The rear wall of a drawer box, three to a chest, 6,000 a year. It holds up the rear edge of the drawer's floor, which carries 6 kg, and keeps the sides apart.

Measure from the middle of its front face, at the box's lower edge. The sides are 720.6 apart and 147 high. Each lets two 4 x 40 screws through, at z 48 and 112, 6 mm behind the front face; 28 mm of each screw reaches this part.

The floor is 3 thick, with its underside at z 14, and needs 5.5 mm of support. A strip under the floor ends against this part, with 6 mm dowel holes at x ±16, z 8. Its dowels stand out 8 mm.

The chest's back panel stands 35 mm behind the front face, and the shut drawer must clear it. The buyer fits this part after the floor has slid in.

With the screws 6 mm behind the front face, a 12 mm board puts them in the middle of its thickness, which is the safest place in the edge of MDF. It also clears the chest's back panel by 23 mm. The board is routed to 720.6 x 147 and painted.

A groove 3.5 wide and 6 deep runs from end to end on the front face, 14 mm up. It closes over the floor's rear edge as the part is pushed on, and leaves 6 mm of board behind it.

Two dowel holes, 9 deep, take the strip under the floor, so the strip cannot drop when the drawer is loaded. They leave 3 mm of board.

The ends have 2.8 mm pilots, 29 deep, so that the 4 mm screws don't split them.

CAD program (OpenSCAD, mm):

```openscad
// Drawer back.

$fn = 96;

WIDTH = 800;
PANEL = 15;
SHEET = 3; // the drawer's floor and the chest's back panel
OPENING = WIDTH - 2 * PANEL;
DOWEL_D = 6;
DOWEL_IN = 8;
SCREW_L = 40;
PILOT = 2.8;
SPARE = 1; // blind holes run on past what goes into them
BOARD = 12;
BOX_H = 130;
GROOVE_Z = 14;
GROOVE_W = 3.5;
GROOVE_D = 6;
BOX_JOINT_ZS = [48, 112];
STIFFENER_DOWELS = 32;
RUNNER_GAP = 12.7;
BOX_W = OPENING - 2 * (RUNNER_GAP + BOARD);
BOARD_H = GROOVE_Z + SHEET + BOX_H;
HANDS = [-1, 1]; // left, right
STIFFENER_XS = [-STIFFENER_DOWELS / 2, STIFFENER_DOWELS / 2];
STIFFENER_Z = GROOVE_Z - BOARD / 2;
EPS = 0.01;

module groove() {
    translate([-BOX_W / 2 - EPS, -EPS, GROOVE_Z])
        cube([BOX_W + 2 * EPS, GROOVE_D + EPS, GROOVE_W]);
}

module dowel_holes() {
    for (x = STIFFENER_XS)
        translate([x, -EPS, STIFFENER_Z])
            rotate([-90, 0, 0])
                cylinder(d = DOWEL_D, h = DOWEL_IN + SPARE + EPS);
}

module pilot_holes(hand) {
    for (z = BOX_JOINT_ZS)
        translate([hand * (BOX_W / 2 + EPS), BOARD / 2, z])
            rotate([0, -hand * 90, 0])
                cylinder(d = PILOT, h = SCREW_L - BOARD + SPARE + EPS);
}

module back() {
    difference() {
        translate([-BOX_W / 2, 0, 0])
            cube([BOX_W, BOARD, BOARD_H]);
        groove();
        dowel_holes();
        for (hand = HANDS)
            pilot_holes(hand);
    }
}

back();
```
